Four long bolts pull two end castings together over the motor of a vacuum pump. Distances run along the bolt from the face on which its head sits.
- First casting: a lug with a 5.5 mm clearance hole and a flat seat at 0.
- Second casting: a lug tapped M5 right through, from 74.3 to 82 mm.
- The bolt goes in lengthways past a cylinder tower. The tower's wall is 4.5 mm from the bolt's axis, and the driver comes the same way.
- Cable ties hold leads and a connector to two of the bolts, between 30 and 55 mm.
- Tightening torque is 1.5 N m, with thread locker.
- The bolts lie open to workshop air.
- Yearly need: 80,000.

A plain long bolt at 80,000 a year is a job for cold heading. It is headed from C10C wire, the thread is rolled, and zinc protects it in the open air.

The tower leaves room for a head of 9 mm at most. This one is 8.5 mm across and passes with 0.25 mm to spare. A cross recess lets a slim driver follow it along the same path.

The bolt is 86 mm long under the head, and its last 16 mm are threaded. The thread starts about 4 mm before the tapped lug and ends 4 mm beyond it, so the whole lug is engaged even if the castings vary. The cable ties lie on the smooth 4.8 mm shank.

At 1.5 N m the pull is about 1.5/(0.2 × 0.005) = 1,500 N. Over the thread's 14.2 mm² that is 106 MPa, which this mild steel bears.

CAD program (build123d, mm):

```python
"""Tie bolt."""

from build123d import *

TIE_L, TIE_D, TIE_THREAD, TIE_HEAD_D, TIE_HEAD_H = 86, 4.8, 16, 8.5, 3.2
ON_BASE = (Align.CENTER, Align.CENTER, Align.MIN)
CUT = Mode.SUBTRACT


def revolved(points, mode=Mode.ADD, axis=Axis.Z):
    """Revolves an outline of (radius, place on the axis) about z or x."""
    with BuildSketch(Plane.XZ) as outline:
        Polygon(*(points if axis == Axis.Z else [p[::-1] for p in points]), align=None)
    return revolve(outline.sketch, axis, mode=mode)


def ring(inner, outer, low, high, mode=Mode.ADD):
    return revolved([(inner, low), (outer, low), (outer, high), (inner, high)], mode)


def make_pan_screw(d, length, head_d, head_h):
    with BuildPart() as screw:
        Cylinder(head_d / 2, head_h, align=ON_BASE)
        fillet(screw.edges().sort_by(Axis.Z)[-1], head_h / 2)
        ring(0, d / 2, -length, 0)
        with Locations((0, 0, head_h)), PolarLocations(0, 2, 0, 180):
            Box(d, d / 4, head_h, mode=CUT)
    return screw.part


with BuildPart() as bolt:
    add(make_pan_screw(TIE_D, TIE_L, TIE_HEAD_D, TIE_HEAD_H))
    ring(0, 2.5, -TIE_L, TIE_THREAD - TIE_L)  # rolled M5

result = bolt.part
```
